Please design the part that keeps a desk robot's main bearing in its foot and ends the body's turn. Take the bearing's top face as z = 0 and the turning axis as centre.

The outer ring is 110 across with 1.1 corners; its inner edge is at radius 48.8, and the inner ring turns. The housing's top is also at 0, with a wall from radius 59.0 to 60.6 and four piloted bosses for 2.5 mm screws at radius 58.2, at 45° and every 90°. Ribs stand inside that wall at ±33, ±75, ±100, ±127 and ±165°. Above turns a flat deck at 4.8, with a lug that hangs down to 2.5 between radii 52.7 and 55.4 and spans 15°, centred on 0° at rest. A turning skirt surrounds it all at radius 61.6.

The turn must end at 165° each way. The drive stalls at 0.9 N m. When the robot is lifted by its body, the foot's 0.35 kg hangs here. 10,000 a year.

One flat ring can do both jobs. It is 2 thick and reaches in to radius 52.5, so it covers 2.5 of the outer ring and stays 3.8 clear of the inner ring. Four keys under it stand 0.2 off the bearing's rim and centre it; they sit at 0, 180 and ±88°, between the housing's ribs.

The stop is a lug on top at 180°, also 15° long. Two such lugs meet after 180 - 15 = 165°. It rises 2.3, which leaves 0.5 under the deck and overlaps the other lug by 1.8. At stall the push is 0.9 / 0.054 = 17 N on 1.8 x 2.7 mm, or 3.4 MPa, which suits PC-ABS. The screws' heads lie just outside the turning lug's path. Everything draws one way or the other from the underside, so a plain two-part mould makes it.

The model, in CadQuery:

```python
"""Bearing clamp."""

import math
import cadquery as cq

DRAFT = 1
CLEAR = 2.8
FOOT_TOP_R = 61
BEARING_OD = 110
BEARING_LAND = 2.5  # what a shoulder covers of a ring
RING_T, RING_SCREW_R, RING_SCREWS = 2, 58.2, (45, 135, 225, 315)
YAW_STOP, STOP_RADII, STOP_H = 165, (52.7, 55.4), 2.3  # a lug on the bearing clamp meets one under the deck


def slope(angle):
    return math.tan(math.radians(angle))


def pad(length, width, tip, root, draft):
    """A rib or a window along z, drafted from its tip to its root."""
    grow = 2 * abs(root - tip) * slope(draft)
    return (
        cq.Workplane("XY", origin=(0, 0, tip))
        .rect(length, width)
        .workplane(offset=root - tip)
        .rect(length + grow, width + grow)
        .loft(ruled=True)
    )


def stop_lug(azimuth, low):
    """One of the two lugs that end the body's turn before the leads are taut."""
    span = 180 - YAW_STOP
    return (
        cq.Workplane("XZ")
        .moveTo(STOP_RADII[0], low)
        .lineTo(STOP_RADII[1], low)
        .lineTo(STOP_RADII[1], low + STOP_H)
        .lineTo(STOP_RADII[0], low + STOP_H)
        .close()
        .revolve(span, (0, 0, 0), (0, 1, 0))
        .rotate((0, 0, 0), (0, 0, 1), azimuth - span / 2)
    )


outer, inner = FOOT_TOP_R - 0.2, BEARING_OD / 2 - BEARING_LAND
grow = RING_T * slope(DRAFT)
ring = (
    cq.Workplane("XZ")
    .polyline([(inner, 0), (outer + grow, 0), (outer, RING_T), (inner + grow, RING_T)])
    .close()
    .revolve(360, (0, 0, 0), (0, 1, 0))
)
screws = (
    cq.Workplane("XY")
    .polarArray(RING_SCREW_R, RING_SCREWS[0], 360, len(RING_SCREWS))
    .circle(CLEAR / 2)
    .extrude(RING_T)
)
ring = ring.cut(screws)

key = pad(3, 8, -2, 0, DRAFT).translate((BEARING_OD / 2 + 1.7, 0, 0))
for angle in (0, 88, 180, -88):  # keys that centre it on the outer ring
    ring = ring.union(key.rotate((0, 0, 0), (0, 0, 1), angle))
ring = ring.union(stop_lug(180, RING_T))

result = ring
```
